In a toy's greased gear train, one compound gear turns at about 650 rpm on a 2 mm steel shaft and must turn with it; it carries about 4 mN m in normal running and 10 when the clutch further on slips. All teeth are module 0.5 at 20°. Measured from the face of a 3.4 mm collar on the shaft, the driving pinion has 9 teeth with +0.2 profile shift, covers 0 to 5.65 mm and lies 10.6 mm away, and the driven wheel has 36 teeth, covers 2.65 to 5.05 mm and lies 11.35 mm away. The stages should reduce about 3.7 and 4 times, and 100,000 gears are needed a year.

The ratios and centres call for 33 teeth on the wheel and 9 on the pinion, the pinion shifted by +0.2 to strengthen its roots. Moulded acetal gives both sets of teeth in one shot and runs well with grease.

From the collar, the wheel takes 2.25 mm and the pinion the next 3.1 mm. That leaves 0.4 mm between this wheel and the driven one, and the pinion overlaps the driven wheel at both faces.

At 10 mN m the pinion's teeth carry 10 / 2.25 = 4.4 N. With a form factor of about 0.2 that is 4.4 / (2.4 × 0.5 × 0.2) = 18 MPa, modest for acetal and only reached while the clutch slips.

The bore is 1.95 mm, a press on the shaft, with a lead-in at each end. Under the pinion's roots 0.75 mm of wall remains. The collar sets the gear's place, so pressing needs no gauge.

CAD program (build123d, mm):

```python
"""Second gear, about z. The face of the shaft's collar lies at z = -9.85, and the pinion points to +z."""

import math
from build123d import *

PRESS = 0.05  # on the diameter
MODULE, PRESSURE, BACKLASH, SHIFT = 0.5, math.radians(20), 0.05, 0.2
SECOND_TEETH = 33
SECOND_PINION_TEETH = 9
SHAFT_D = 2
SHAFT_COLLAR = (-10.45, -9.85)
SECOND_WHEEL, SECOND_PINION = (SHAFT_COLLAR[1], -7.6), (-7.6, -4.5)


def turned(plane, profile):
    """A profile of (radius, height), closed on the axis and revolved about the plane's normal."""
    points = [(0, profile[0][1])] * bool(profile[0][0]) + list(profile) + [(0, profile[-1][1])] * bool(profile[-1][0])
    section = Face(Wire.make_polygon([plane.from_local_coords((r, 0, h)) for r, h in points]))
    return Solid.revolve(section, 360, Axis(plane.origin, plane.z_dir))


def bore(diameter, start, end):
    """A hole about z with a lead-in at each end."""
    radius = diameter / 2
    return turned(Plane.XY, [(radius + 0.2, start), (radius, start + 0.3), (radius, end - 0.3), (radius + 0.2, end)])


def involute(angle):
    return math.tan(angle) - angle


def half_tooth(teeth, shift, radius):
    """Half the angle that a tooth spans at that radius."""
    base = MODULE * teeth / 2 * math.cos(PRESSURE)
    at_pitch = (math.pi / 2 + 2 * shift * math.tan(PRESSURE) - BACKLASH / MODULE) / teeth
    return at_pitch + involute(PRESSURE) - involute(math.acos(min(base / radius, 1)))


def spur(teeth, faces, shift=0.0):
    """Involute teeth about z, one of them on +x."""
    pitch = MODULE * teeth / 2
    root, tip, base = pitch - MODULE * (1.25 - shift), pitch + MODULE * (1 + shift), pitch * math.cos(PRESSURE)
    radii = [root, (base + tip) / 2 - 0.1, tip] if root > base - 0.2 else [root, base, (2 * base + tip) / 3, tip]

    def side(n, way):
        angles = [2 * math.pi * n / teeth + way * half_tooth(teeth, shift, r) for r in radii]
        return [Vector(r * math.cos(a), r * math.sin(a), faces[0]) for r, a in zip(radii, angles)]

    edges = []
    for k in range(teeth):
        rising, falling, following = side(k, -1), side(k, 1), side(k + 1, -1)
        for flank in (rising, falling):
            edges += [Edge.make_line(*flank[:2])] * (len(flank) > 3) + [Edge.make_three_point_arc(*flank[-3:])]
        edges += [Edge.make_line(rising[-1], falling[-1]), Edge.make_line(falling[0], following[0])]
    return Solid.extrude(Face(Wire(edges)), (0, 0, faces[1] - faces[0]))


with BuildPart() as part:
    add([spur(SECOND_TEETH, SECOND_WHEEL), spur(SECOND_PINION_TEETH, SECOND_PINION, SHIFT)])
    add(bore(SHAFT_D - PRESS, SECOND_WHEEL[0], SECOND_PINION[1]), mode=Mode.SUBTRACT)

result = part.part
```
